A cabinet door is a pan of 1.5 mm steel, 753 mm wide and 1,894 mm high. Its large face would give way when pushed. Two upright stiffeners on the inner face, 260 mm to each side of the middle, are to prevent that.

- Push: 100 N by hand at mid-height. One stiffener alone should bend no more than 3 mm over its own length.
- Height available: from 283 mm above the door's lower edge, where a vent screen ends, to 1,628 mm, where an air baffle begins.
- Depth available: 38 mm from the inner face to the screw heads on the guards behind the door. The door's own rim is 18.5 mm deep there.
- Sideways, the lock's nut begins 61 mm from the stiffener's middle.
- It is joined to the door without marks on the visible face.
- 400 a year, for indoor cabinets.

Flat sheet has almost no stiffness of its own: the door's face, 753 × 1.5³/12, has a second moment of 212 mm⁴. A hat section folded from the same 1.5 mm steel has about 7,600 mm⁴, because its metal lies far from the middle of its depth.

The hat stands 18.5 mm high, level with the door's rim. It is 1,280 mm long, which fits between screen and baffle. Under 100 N at its middle it bends 100 × 1,280³/(48 × 210,000 × 7,600) = 2.7 mm, even without the door's help.

Its two brims make it 64 mm wide overall. Each has 13.5 mm of flat for spot welds, which hold it without a bead that would show in front. A broad, flat copper electrode on the door's outer face keeps the welds from denting it, and any trace is ground flush before coating. The nearer brim stays 29 mm from the lock's nut.

The blank is a plain rectangle, laser cut and folded four times. It has no holes and is the same either way up. It is powder coated together with the door.

The part in OpenSCAD (millimetres):

```openscad
// Door stiffener, lying on its brims: z = 0 is the door's inner face,
// and y runs up the door from its mid-height, 947 above its lower edge.

$fn = 96;

SKIN = 1.5;
BEND_RADIUS = 2;
DOOR_DEPTH = 20;
STIFFENER_LENGTH = 1280;
STIFFENER_BRIM = 64;
STIFFENER_CROWN = 30;

brim = STIFFENER_BRIM / 2;
crown = STIFFENER_CROWN / 2;
high = DOOR_DEPTH - 2 * SKIN;
spare = 10; // reach of the hollow past the brim, trimmed off

// The space under the sheet, rounded to the bends of its lower face.
module hollow() {
    offset(r = BEND_RADIUS) offset(delta = -BEND_RADIUS)
        offset(r = -(BEND_RADIUS + SKIN)) offset(delta = BEND_RADIUS + SKIN)
            polygon([
                [-brim - spare, -spare], [-brim - spare, 0],
                [-crown, 0], [-crown, high], [crown, high], [crown, 0],
                [brim + spare, 0], [brim + spare, -spare]
            ]);
}

// The section of the folded sheet, drawn in (x, z).
module hat() {
    intersection() {
        difference() {
            offset(delta = SKIN) hollow();
            hollow();
        }
        translate([-brim, -1])
            square([STIFFENER_BRIM, high + SKIN + 2]);
    }
}

rotate([90, 0, 0])
    linear_extrude(height = STIFFENER_LENGTH, center = true)
        hat();
```
